Needed: a cover for the upper middle of a robot's torso that also holds the emergency stop, pressed by hand from behind.

Datum: torso centre plane x 0, waist axis y 0 (y rearward), top edge of the chest cover z 0; mm.
- The chest cover below reaches from y −100 to 118.
- The frame runs through from side to side, from y −54 to 113 with its screw heads, and up to z 164. Below z 80 it reaches back only to y 81, which leaves room for the switch's contacts.
- M4 threads in the frame's rear face, y 107: (0, 95) and (0, 145) in x and z.
- Shoulder covers on both sides leave a gap 133 wide at z 0 and 52 at z 174.
- The stop switch needs a keyed 22 mm hole in an upright face, near z 45. Its contacts are 30 x 40 and reach 48 deep.
- It goes on from above. Indoors; 200 a year.

The frame passes through sideways, so the cover becomes a saddle: a front, a back and a roof over the frame. Apart from two screw pillars, everything between y −57 and 115 is cut away below the roof, which clears the screw heads by 2 to 3 mm and lets the part drop on from above.

It tapers from 132 to 50 mm wide, to leave 0.4 mm beside each shoulder cover, and 1 mm at the roof. The back leans, and a switch needs an upright face, so a flat pad 48 x 54 mm stands out to y 133. Its hole is 22.5 mm with a keyway, which stops the switch from turning when it is unlatched.

Two hollow pillars bear on the frame's rear face above the switch. The screws go in from behind and clamp 5 mm of resin. I print the part with 2.5 mm walls, as the undercut pad and pillars would need slides in a mould, and paint it.

CAD program (build123d, mm):

```python
"""Breast cover. Here z counts from the floor: the chest cover's top edge, z 0 in the brief, lies at 880."""

import math
from collections import namedtuple
from functools import cache
from build123d import *

SWING_Y = -20  # an axis of the robot's striking arm, from which the frame's rear plate is placed
WALL = 2.5
BREAST_ROWS = [(880, 66, -100, 118), (965, 46, -100, 133), (1054, 25, -99, 143)]  # height, half width, front, back
PLATE = 12.7
Z_MOUNT = -47
SHOULDER_FACE = 67
SIDE_FRONT = -35
FRAME_TOP = 1044
STOP_Y = 133
STOP_Z = 925
STOP_D = 22


def sin(a):
    return math.sin(math.radians(a))


def cos(a):
    return math.cos(math.radians(a))


def outline(corners):
    """A closed wire through corners (u, v) or (u, v, radius)."""
    spots, runs = [Vector(*c[:2]) for c in corners], []
    for k, corner in enumerate(corners):
        here, radius = spots[k], corner[2] if len(corner) > 2 else 0
        back, on = (spots[k - 1] - here).normalized(), (spots[(k + 1) % len(spots)] - here).normalized()
        half = back.get_angle(on) / 2
        leg = radius * cos(half) / sin(half)
        runs.append([here + back * leg, here + (back + on).normalized() * (radius / sin(half) - radius), here + on * leg] if radius > 0 else [here])
    edges = []
    for run, following in zip(runs, runs[1:] + runs[:1]):
        if len(run) == 3:
            edges.append(Edge.make_three_point_arc(*run))
        if (following[0] - run[-1]).length > 1e-6:
            edges.append(Edge.make_line(run[-1], following[0]))
    return Wire(edges)


def across(axis, at=0):
    """The plane square to an axis; its coordinates are the other two, in their order."""
    return {"x": Plane.YZ.offset(at), "y": Plane.XZ.offset(-at), "z": Plane.XY.offset(at)}[axis]


def figure(corners, axis="z", at=0):
    return across(axis, at) * Face(outline(corners))


def prism(corners, axis, start, end):
    return Solid.extrude(figure(corners, axis, start), Vector(*[(end - start) * (axis == a) for a in "xyz"]))


def block(x0, x1, y0, y1, z0, z1):
    return Solid.make_box(abs(x1 - x0), abs(y1 - y0), abs(z1 - z0), Plane((min(x0, x1), min(y0, y1), min(z0, z1))))


def rod(d, start, end):
    way = Vector(end) - Vector(start)
    return Solid.make_cylinder(d / 2, way.length, Plane(start, z_dir=way))


def oblong(u0, u1, v0, v1, r=0):
    return [(u0, v0, r), (u1, v0, r), (u1, v1, r), (u0, v1, r)]


def half_section(profile):
    """The face to revolve about z, from corners (diameter, z) or (diameter, z, radius)."""
    return figure([(d / 2, *rest) for d, *rest in profile], "y")


def inset(corners, by):
    """The figure with each side moved in, all alike or side by side."""
    by = by if isinstance(by, list) else [by] * len(corners)
    pairs = list(zip(corners, corners[1:] + corners[:1]))
    turn = math.copysign(1, sum(a[0] * b[1] - b[0] * a[1] for a, b in pairs))
    ways = [Vector(b[0] - a[0], b[1] - a[1]).normalized() for a, b in pairs]
    moved = []
    for k, (u, v, r) in enumerate(corners):
        a, b = ways[k - 1], ways[k]
        bend = turn * a.cross(b).Z
        shift = (b * by[k - 1] - a * by[k]) / bend
        moved.append((u + shift.X, v + shift.Y, r and max(r - math.copysign(1, bend) * (by[k - 1] + by[k]) / 2, 0.5)))
    return moved


def row_at(rows, t):
    """The sizes at t, on curves that pass through the rows and never overshoot them."""
    rates = [[(q - p) / (b[0] - a[0]) for p, q in zip(a, b)] for a, b in zip(rows, rows[1:])]
    slopes = [rates[0], *([2 * p * q / (p + q) if p * q > 0 else 0 for p, q in zip(a, b)] for a, b in zip(rates, rates[1:])), rates[-1]]
    k = min(max(sum(row[0] <= t for row in rows) - 1, 0), len(rows) - 2)
    step = rows[k + 1][0] - rows[k][0]
    s = (t - rows[k][0]) / step
    return [(1 + 2 * s) * (1 - s) ** 2 * a + s * (1 - s) ** 2 * step * p + s * s * (3 - 2 * s) * b + s * s * (s - 1) * step * q for a, b, p, q in zip(rows[k], rows[k + 1], slopes[k], slopes[k + 1])][1:]


def section_at(rows, shape, t, wall=0):
    """The corners of a skin at t, a wall further in; the wall is measured square to the leaning surface."""
    here, ahead = shape(*row_at(rows, t)), shape(*row_at(rows, t + 1))
    sides = [Vector(b[0] - a[0], b[1] - a[1]).normalized() for a, b in zip(here, here[1:] + here[:1])]
    moves = [Vector(b[0] - a[0], b[1] - a[1]) for a, b in zip(here, ahead)]
    leans = [side.cross((a + b) / 2).Z for side, a, b in zip(sides, moves, moves[1:] + moves[:1])]
    return inset(here, [wall * math.hypot(1, lean) for lean in leans])


def skin(rows, shape, axis, wall=0, ends=(0, 0), count=9):
    """A smooth solid through the rows, or the room a wall inside it. An end is closed with that edge radius, or open if None."""
    first, last = (row[0] + way * (-abs(wall) if end is None else wall) for row, way, end in ((rows[0], 1, ends[0]), (rows[-1], -1, ends[1])))
    steps = [first + (last - first) * k / (count - 1) for k in range(count)]
    solid = Solid.make_loft([across(axis, t) * outline(section_at(rows, shape, t, wall)) for t in steps])
    for index, radius in zip((0, -1), ends):
        if radius and radius - wall > 0.5:
            solid = solid.fillet(radius - wall, solid.faces().filter_by(GeomType.PLANE).sort_by({"x": Axis.X, "y": Axis.Y, "z": Axis.Z}[axis])[index].edges())
    return solid


def join(*solids):
    add(solids)


def cut(*solids):
    add(solids, mode=Mode.SUBTRACT)


def common(a, b):
    return Compound(a.intersect(b).solids())


FRONT = (0, -1, 0)
BACK = (0, 1, 0)
LEFT = (-1, 0, 0)
PITCH = {3: 0.5, 4: 0.7, 5: 0.8, 6: 1, 10: 1.5, 12: 1.75}
CLEARANCE = {3: 3.4, 4: 4.5, 5: 5.5, 6: 6.6, 10: 11}
COUNTERBORE = {3: 6, 4: 8, 5: 9.5, 6: 11}
DRILL_POINT = 0.3  # of the diameter, at 118 degrees
Drilling = namedtuple("Drilling", "at way d depth kind through head sunk", defaults=(True, 0, 0))


def on(level, spots, axis="z"):
    """Points of a pattern on the plane square to an axis."""
    return [across(axis, level).from_local_coords(spot) for spot in spots]


def clear(m, points, way, depth, sunk=0):
    return [Drilling(Vector(p), Vector(way), CLEARANCE[m], depth, "drill", True, COUNTERBORE[m] if sunk else 0, sunk) for p in points]


def core_of(hole):
    """Diameter and full depth of the drill, which may go before a tap or a reamer."""
    if hole.kind == "tap":
        return round(hole.d - PITCH[hole.d] + 0.01, 1), hole.depth + (0 if hole.through else 3 * PITCH[hole.d])
    if hole.kind == "ream":
        return round(hole.d - 0.2, 1), hole.depth + (0 if hole.through else 0.6)
    return hole.d, hole.depth


def drill(holes):
    """Cuts the holes into the piece that is being built."""
    tools = []
    for hole in holes:
        profile = [(0, 0), (hole.head, 0), (hole.head, hole.sunk), (hole.d, hole.sunk)] if hole.sunk else [(0, 0), (hole.d, 0)]
        profile.append((hole.d, hole.depth))
        if hole.through:
            profile.append((0, hole.depth))
        else:
            d, depth = core_of(hole)
            profile += [(d, hole.depth), (d, depth), (0, depth + DRILL_POINT * d)]
        tools.append(Plane(hole.at, z_dir=hole.way) * Solid.revolve(half_section(profile), 360, Axis.Z))
    cut(*tools)


STOP = Location(Plane((0, STOP_Y, STOP_Z), LEFT, BACK))


@cache
def breast_skin(wall=0):
    return skin(BREAST_ROWS, lambda half, front, back: oblong(-half, half, front, back, 9), "z", wall, (None, 5), count=5)


SHOULDER_Y = SWING_Y + SHOULDER_FACE - Z_MOUNT  # front of the frame's rear plate
SHOULDER_BACK = SHOULDER_Y + PLATE
BREAST_PATTERN = [(0, 975), (0, 1025)]


def cover_boss(points, way, length, m=4, grip=5):
    """Hollow pillars that bear on the frame at these points; the screws go down them along way."""
    return [rod(13, p, p - Vector(way) * length) for p in points], clear(m, [p - Vector(way) * length for p in points], way, length, length - grip)


FRAME_WAY = block(-140, 140, SIDE_FRONT - PLATE - 9, SHOULDER_BACK + 8, 870, FRAME_TOP + 2)
BREAST_BOSSES, BREAST_SCREWS = cover_boss(on(SHOULDER_BACK, BREAST_PATTERN, "y"), FRONT, 40)


def stop_key(play):
    return block(-1.5 - play, 1.5 + play, 0, STOP_D / 2 + 1.8 + play, -WALL, 0)


@cache
def make_breast_cover():
    """The stop button stands on its back, at hand height and out of reach of the paddle that the robot swings in front"""
    pad = oblong(-24, 24, -27, 27, 8)
    with BuildPart() as cover:
        join(breast_skin(), STOP * prism(pad, "z", -20, 0))
        cut(breast_skin(WALL))
        cut(FRAME_WAY, STOP * prism(inset(pad, WALL), "z", -30, -WALL))
        cut(STOP * rod(STOP_D + 0.5, (0, 0, -WALL), (0, 0, 0)), STOP * stop_key(0.2))  # IEC 60947-5-1 hole D22, with its keyway
        join(*[common(boss, breast_skin(WALL / 2)) for boss in BREAST_BOSSES])
        drill(BREAST_SCREWS)
    return cover.part


result = make_breast_cover()
```
